- Fixed sleeve of a push-button valve in a dental syringe: guides the stem, offers the valve seat, and passes water or air to the outlet.
- Datum: the head's front face; depths run inward.
- Head bore: 7.5 mm to depth 4.2, 7 mm to 8.2, 6.35 mm to 10.65, 6.2 mm to the floor at 11.15, which has a 5.6 mm opening. The outlet hole meets the bore near depth 8, at an angle that differs between the two valves.
- Retaining pin: 2 mm, crossing at depth 3.7, its axis 3.5 mm from the sleeve's.
- O-rings to the bore: 5 x 1 in front of the outlet, 4.5 x 1 behind it.
- Stem: 3.12 mm, with an O-ring 0.6 thick on a 2.2 mm root; behind depth 5.5 it is waisted to 1.8 mm, to let the water or air through. From depth 9.6 it widens again, to 3 mm at 10.2 and 3.12 mm at the seat; this last slender cone throttles the first 0.8 mm of the 1.2 mm stroke.
- A 1.5 mm thick O-ring shuts against the rear end, on a 3.8 mm circle.
- The button strikes the front end, at depth 1.9, with up to 15 N.
- Supply up to 5.5 bar, from the rear.
- Yearly need: 10,000.

Seat, stem bore and ring grooves must run true to each other, so I turn them in one holding, in brass CW617N, which cuts cleanly and stands up to water.

The sleeve is 9.1 mm long and follows the stepped bore with 6.95 and 6.3 mm, and with 6.1 mm at its rear end. Groove roots of 5.4 and 4.8 mm squeeze the two outer rings by 20 and 22 percent. The 3.175 mm bore squeezes the stem's ring by 19 percent, and opens to 3.7 mm at the front to lead that ring in.

Between the outer rings a groove 1.5 mm wide runs all round, with a 1 mm hole drilled through both walls. The outlet may then lie at any angle.

The pin lies in a groove 2.3 mm wide. Pushed home on the bore's floor, the sleeve has 0.15 mm on each side of the pin. With the valve shut, 5.5 bar on the 6.35 mm bore pushes sleeve and stem outward with 17 N, which the groove's shoulder passes to the pin.

The part in OpenSCAD (millimetres):

```openscad
// Spool.

$fn = 96;
eps = 0.01;

GROOVE = 1.3;  // for O-rings of 1 mm cord
PIN_D = 2;
PIN_DEPTH = 3.7;
PIN_BACK = PIN_DEPTH + PIN_D / 2;
FLANGE_D = 7.4;
SPOOL_FRONT_D = 6.95;
SPOOL_BACK_D = 6.3;
SPOOL_END_D = 6.1;
SPOOL_BORE = 3.175;
FRONT_ROOT_D = 5.4;
SPOOL_ROOT_D = 4.8;
SPOOL_FLANGE = 0.5;
LAND = 0.6;
PORT_D = 1;
FRONT_GROOVE = 5.2;
PORT_GROOVE = 7;
PORT_WIDTH = 1.5;
BACK_GROOVE = 9.1;
PIN_PLAY = 0.15;  // pushed home on its stop, a spool leaves this much on each side of the pin
PIN_GROOVE = PIN_BACK - PIN_D - 2 * PIN_PLAY;
SPOOL_FRONT = PIN_GROOVE - SPOOL_FLANGE;
PORT_DEPTH = PORT_GROOVE + PORT_WIDTH / 2;
SEAT = BACK_GROOVE + GROOVE + LAND;
SPOOL_MOUTH_D = 3.7;
SPOOL_LEAD = 0.45;  // lead-in for the stem's O-ring
END_FILLET = 0.1;

// [diameter, z]
end_round = [for (a = [90:-7.5:0])
    [SPOOL_END_D - 2 * END_FILLET * (1 - cos(a)), SEAT - END_FILLET * (1 - sin(a))]];
SPOOL_OUTLINE = concat(end_round, [
    [SPOOL_END_D, SEAT - 2 * LAND], [SPOOL_BACK_D, SEAT - 2 * LAND], [SPOOL_BACK_D, PORT_DEPTH],
    [SPOOL_FRONT_D, PORT_DEPTH], [SPOOL_FRONT_D, PIN_DEPTH], [FLANGE_D, PIN_DEPTH], [FLANGE_D, SPOOL_FRONT]
]);
// [root diameter, start, width]
SPOOL_GROOVES = [
    [SPOOL_ROOT_D, BACK_GROOVE, GROOVE], [SPOOL_ROOT_D, PORT_GROOVE, PORT_WIDTH],
    [FRONT_ROOT_D, FRONT_GROOVE, GROOVE], [SPOOL_ROOT_D, PIN_GROOVE, PIN_BACK - PIN_GROOVE]
];
bore = [[SPOOL_MOUTH_D, SPOOL_FRONT], [SPOOL_BORE, SPOOL_FRONT + SPOOL_LEAD], [SPOOL_BORE, SEAT]];

module groove(root_d, rim_d, start, width) {
    translate([0, 0, start])
        linear_extrude(width)
            difference() {
                circle(d = rim_d + 2 * eps);
                circle(d = root_d);
            }
}

module port() {
    translate([0, 0, PORT_DEPTH])
        rotate([90, 0, 0])
            cylinder(d = PORT_D, h = 2 * FLANGE_D, center = true);
}

module spool() {
    difference() {
        rotate_extrude()
            polygon([for (p = concat(SPOOL_OUTLINE, bore)) [p[0] / 2, p[1]]]);
        for (g = SPOOL_GROOVES)
            groove(g[0], FLANGE_D, g[1], g[2]);
        port();
    }
}

spool();
```
